- Keeps dust out between a servo motor's end bell and its sheet cover; about 120 °C; 5,000 needed yearly.
- Datum: motor axis, y up. All shapes are mirrored left to right.
- Gap when screwed down: 1.0 mm, set by four metal pads.
- Pads (centre, width × height): (31.9, 46.3), 5.2 × 8; (49.3, −27.5), 8.6 × 7. The gasket must not get under the cover there.
- Cover's outline, right half: (34.8, 56.2), (34.8, 40.7), (47.8, 24.2), (54.6, 23.2), (54.6, −34.2), (42.2, −34.4), (24.2, −48.4), (23.2, −54.6).
- Opening to leave free: 99 mm circle; bays to y = 53 at x = 0 (15.6 wide) and x = ±21 (12.8 wide); bays 40 wide to x = ±51.2 and y = −51.2.
- The cover comes off for service and goes back on the same gasket.

The cover is thin sheet on four screws, so the seal has to close under little pressure and follow a rim that isn't quite flat. A solid rubber sheet would bow the cover. I choose closed-cell silicone sponge, which also bears the heat.

At 1.5 mm free thickness the 1.0 mm gap squeezes it by a third. It's a flat shape, so a steel-rule die cuts it in one stroke.

Round each pad I leave 0.3 mm of play and open the cut-out to the outer edge. At the lower pads a closed hole would leave a 0.7 mm thread of sponge outside that tears and seals nothing. The ring stays unbroken on the inner side. Its narrowest place is 1.6 mm, between an upper pad and the bay beside it, so the gasket has to be laid with care there.

The model, in CadQuery:

```python
"""Cover gasket."""

import cadquery as cq

DECK_H = 56.5
BELL_REAR = [(34.8, 57, 2), (34.8, 40.7, 1.5), (47.8, 24.2, 2.5), (54.6, 23.2, 3), (54.6, -34.2, 7), (42.2, -34.4, 2.5), (24.2, -48.4, 2.5), (23.2, -54.6, 3)]
ROOM_D, WAY_W, WAY_TOP = 99, 12.8, 53  # encoder room and the lead ways under the deck
BAY_OUT = 51.2
BAY_W = 40
MIDDLE_BAY = 15.6
SPONGE_T = 1.5
PAD_PLAY = 0.3
COVER_PADS = [(31.9, 46.3, 5.2, 8, 1.5), (49.3, -27.5, 8.6, 7, 2.5)]  # x, y, width, height, radius
PLUG_Y = 21


def outline(corners, thickness):
    """A plate through corners (x, y, radius), standing on XY."""
    plate = cq.Workplane("XY").polyline([(x, y) for x, y, _ in corners]).close().extrude(thickness)
    for x, y, radius in corners:
        plate = plate.edges(cq.selectors.NearestToPointSelector((x, y, thickness / 2))).fillet(radius)
    return plate


def both_sides(half):
    """The corners of a right half, followed by their mirror images."""
    return [*half, *[(-x, y, r) for x, y, r in reversed(half)]]


def rounded_blocks(points, width, height, radius):
    """Blocks with rounded corners, centred on points, as thick as the sponge."""
    return cq.Workplane("XY").pushPoints(points).rect(width, height).extrude(SPONGE_T).edges("|Z").fillet(radius)


def room_bays():
    """Where the encoder room follows the bell's lobes, and the lead ways under the connectors."""
    way_y = WAY_TOP - 10
    bay = BAY_OUT - 6
    return (
        rounded_blocks([(PLUG_Y, way_y), (-PLUG_Y, way_y)], WAY_W, 20, 3)
        .union(rounded_blocks([(0, way_y)], MIDDLE_BAY, 20, 3))
        .union(rounded_blocks([(bay, 0), (-bay, 0)], 12, BAY_W, 3))
        .union(rounded_blocks([(0, -bay)], BAY_W, 12, 3))
    )


COVER_CORNERS = both_sides([(BELL_REAR[0][0], DECK_H - 0.3, 2), *BELL_REAR[1:]])

part = (
    outline(COVER_CORNERS, SPONGE_T)
    .cut(cq.Workplane("XY").circle(ROOM_D / 2).extrude(SPONGE_T))
    .cut(room_bays())
)
for x, y, width, height, corner in COVER_PADS:
    centres = [(x + width / 2, y), (-x - width / 2, y)]
    part = part.cut(rounded_blocks(centres, 2 * (width + PAD_PLAY), height + 2 * PAD_PLAY, corner + PAD_PLAY))

result = part
```
